- Joins the front and rear posts on one side of a laboratory furnace's frame, at mid-height or at the top. One part must serve both levels and both sides.
- Posts: 60 × 60 mm, facing each other 280 mm apart. Each face has two upright slots, 8.2 mm wide, 15 mm either side of its middle, that can hold M8 screw heads.
- Cross rail: 60 × 60 mm, butting square against the inner face. Its centre lies 55 mm behind the front post at mid-height, and 123 mm at the top. Four M8 button-head screws stand out of its end, 15 mm each way from its centre. This part must hold their heads, and a 5 mm key must reach them from outside.
- Side sheet and roof: M5 screws 40 and 240 mm behind the front post, 15 mm off the rail's centre line.
- Load from the cross rail: up to 355 N upward and 76 N m about its axis.
- Dry indoor air; 160 a year.

The posts and cross rails are joined by screw heads held in slots, so this rail is sawn from slotted 60 × 60 profile in 6063-T6 and anodised. Its faces then lie flush with the posts for the sheets. Its slots, 15 mm either side of each face's middle, take the cross rail's four heads and the M5 nuts without further machining.

It is cut to 280 mm, the gap between the posts. Four cores at each end are tapped M8, 25 mm deep, for screws whose heads slide in the posts' slots.

A head inside a slot can't be turned from the joint's own side. Four 6 mm holes therefore cross the rail at 55 mm and four more at 123 mm, each in line with one screw. They pass a 5 mm hexagon key, which is 5.8 mm over its corners. At mid-height the side sheet's front nut sits over one of these holes, 40 mm behind the front post, and must be slid aside to let the key in. Every rail has both groups, and they run right through, so the same piece fits left or right, middle or top.

CAD program (build123d, mm):

```python
"""Side rail."""

from functools import cache
from build123d import *

UP = (0, 0, 1)
DOWN = (0, 0, -1)
RIGHT = (1, 0, 0)
CUT = Mode.SUBTRACT
PROFILE, SLOT, SLOT_LIP, SLOT_DEPTH, CORE_D, KEY_D, END_TAP = 60, 15, 2, 9.25, 6.8, 6, 25
SLOT_MOUTH = 8.2
CORE_BOSS = 11.4
SLOT_ROOM = (16.5, 5)
SLOT_FLOOR = 8
HALF = PROFILE / 2
SLOTS = (-SLOT, SLOT)
CORES = [(a, b) for a in SLOTS for b in SLOTS]
BASE_Y = -80
BASE_L = 580
REAR_Y = BASE_Y + BASE_L
POST_Y, REAR_POST_Y = 130, REAR_Y - HALF
WALL_Y = 185  # front face of the middle cross rail
CROSS_Y = WALL_Y + HALF
SIDE_Y = (POST_Y + HALF, REAR_POST_Y - HALF)
SIDE_L = SIDE_Y[1] - SIDE_Y[0]
BED_FLOOR = 22
BED_BACK = 30
LIFT_Y = WALL_Y + PROFILE - BED_FLOOR
LIFT_RAIL_Y = LIFT_Y + BED_BACK + HALF  # middle of the top cross rail


def at(point, z=UP, x=None):
    """A place whose own z axis, and x axis if given, point the given ways."""
    return Plane(origin=point, x_dir=x, z_dir=z).location


def mirrored(points):
    """A whole outline from its right half."""
    return [*points, *[(-p[0], *p[1:]) for p in reversed(points)]]


def rods(d, length, starts=((0, 0, 0),), way=UP, mode=Mode.ADD):
    with Locations(*[at(p, way) for p in starts]):
        Cylinder(d / 2, length, align=(Align.CENTER, Align.CENTER, Align.MIN), mode=mode)


def holes(d, depth, mouths=((0, 0, 0),), way=UP):
    rods(d, depth, mouths, way, CUT)


@cache
def profile_section(size):
    """Light slotted profile, 60 x 60 or 30 x 30."""
    face, lines = size / 2, SLOTS if size == PROFILE else (0,)
    slot = mirrored([(SLOT_MOUTH / 2, 0), (SLOT_MOUTH / 2, SLOT_LIP), (SLOT_ROOM[0] / 2, SLOT_LIP), (SLOT_ROOM[0] / 2, SLOT_ROOM[1]), (SLOT_FLOOR / 2, SLOT_DEPTH)])
    with BuildSketch() as section:
        RectangleRounded(size, size, 2)
        with PolarLocations(0, 4):
            for line in lines:
                Polygon(*[(line + u, face - depth) for u, depth in reversed(slot)], align=None, mode=CUT)
            if size == PROFILE:
                Polygon((0, -1), *mirrored([(SLOT, SLOT - 0.4), (5.25, 24.4), (5.25, 28.3)]), align=None, mode=CUT)
        with GridLocations(size - 6.8, size - 6.8, 2, 2):
            Rectangle(3.6, 3.6, mode=CUT)
        with Locations(*[(a, b) for a in lines for b in lines]):
            Circle(CORE_BOSS / 2)
            Circle(CORE_D / 2, mode=CUT)
    return section.sketch


def end_threads(z, way, cores=CORES):
    holes(8, END_TAP, [(*c, z) for c in cores], way)


def key_holes(middles, way):
    """Holes on the slot lines, through which a key reaches the end screws of a joining rail."""
    holes(KEY_D, PROFILE, [(-HALF, a, z + b) if way == RIGHT else (a, -HALF, z + b) for z in middles for a, b in CORES], way)


@cache
def make_side_rail():
    """Drilled for the middle and the top cross rail alike. Drawn upright; z = 0 is the end at the front post."""
    with BuildPart() as piece:
        extrude(profile_section(PROFILE), SIDE_L)
        end_threads(0, UP)
        end_threads(SIDE_L, DOWN)
        key_holes([CROSS_Y - SIDE_Y[0], LIFT_RAIL_Y - SIDE_Y[0]], RIGHT)
    return piece.part


result = make_side_rail()
```
